At the front of a robot's deck, one part has to join the flat top plate to the hull, shed rain and look finished. Its outer front face and the underside that rests on a foam gasket are the datums: the top plate's edge lies 54.7 mm behind that face, with its upper side 87 mm up, and rounded corner pieces take over 185 mm either side of the centre. Two M6 screws come up through the hull 19 mm behind the face, 116 mm either side of centre. Count on a quarter of the 785 N payload at the top plate's edge. All neighbours on the deck are welded aluminium; 100 robots a year.

Foot, front and sloping top can be one bent strip, so no seam faces the weather along its length. I use 2 mm 5052 aluminium, which bends well and welds to the deck; the cut edges are brushed by hand before bending.

The strip is 370 mm long. Its foot is 32 mm deep, which covers the 11 mm nuts at 19 mm with room to spare. The front stands 69 mm high, and the border then rises 18 mm over 54 mm, about 18°, so water runs off.

A quarter of the payload, 196 N, at 54 mm from the front bends the border with 10.6 N m. Over 370 × 2² / 6 = 247 mm³ that is 43 MPa, against a yield of 193.

Two 8.7 mm holes in the foot take pressed-in M6 nuts, as nobody can reach them once the deck is on.

CAD program (build123d, mm):

```python
"""Front skirt."""

from build123d import *

SHEET = 2
CLINCH = {3: (4.2, 6.3, 1.5), 4: (5.4, 7.9, 2), 5: (6.4, 8.7, 2), 6: (8.7, 11, 4)}  # hole, body, height
DECK_X, DECK_Y, DECK_R = 260, 456, 75
SKIRT_H, DECK_H, BORDER = 69, 87, 54
DECK_FOOT = 32
END_SCREW_X, END_SCREW_Y = 116, 437


def outline(points):
    """A sketch through the corners; a third number rounds that corner."""
    with BuildSketch() as sketch:
        with BuildLine():
            Polyline(*[p[:2] for p in points], close=True)
        make_face()
        for p in points:
            if len(p) > 2:
                fillet(sketch.vertices().sort_by_distance((p[0], p[1], 0))[0], p[2])
    return sketch.sketch


def strip(points, t):
    """A section of bent sheet, with the metal to the left of the points. The inside radius is t, or a corner's third number."""
    spots = [Vector(*p[:2]) for p in points]
    ways = [(b - a).normalized() for a, b in zip(spots, spots[1:])]
    near, far = [], []
    for p, spot, before, after in zip(points, spots, [ways[0], *ways], [*ways, ways[-1]]):
        across = spot + Vector(0, 0, 1).cross(before + after) * (t / (1 + before.dot(after)))
        turn, r = before.cross(after).Z, p[2] if len(p) > 2 else t
        radii = [(), ()] if abs(turn) < 1e-9 else [(r + t,), (r,)] if turn > 0 else [(r,), (r + t,)]
        near.append((spot.X, spot.Y, *radii[0]))
        far.append((across.X, across.Y, *radii[1]))
    return outline(near + far[::-1])


half = DECK_X
screw = (END_SCREW_Y - DECK_Y, END_SCREW_X)

with BuildPart() as rail:
    extrude(Plane.XZ * strip([(-DECK_FOOT, 0), (0, 0), (0, SKIRT_H), (-BORDER, DECK_H)], SHEET), half - DECK_R, both=True)
    with Locations((screw[0], 0, SHEET)), GridLocations(0, 2 * screw[1], 1, 2):
        Hole(CLINCH[6][0] / 2, SHEET)

result = rail.part
```
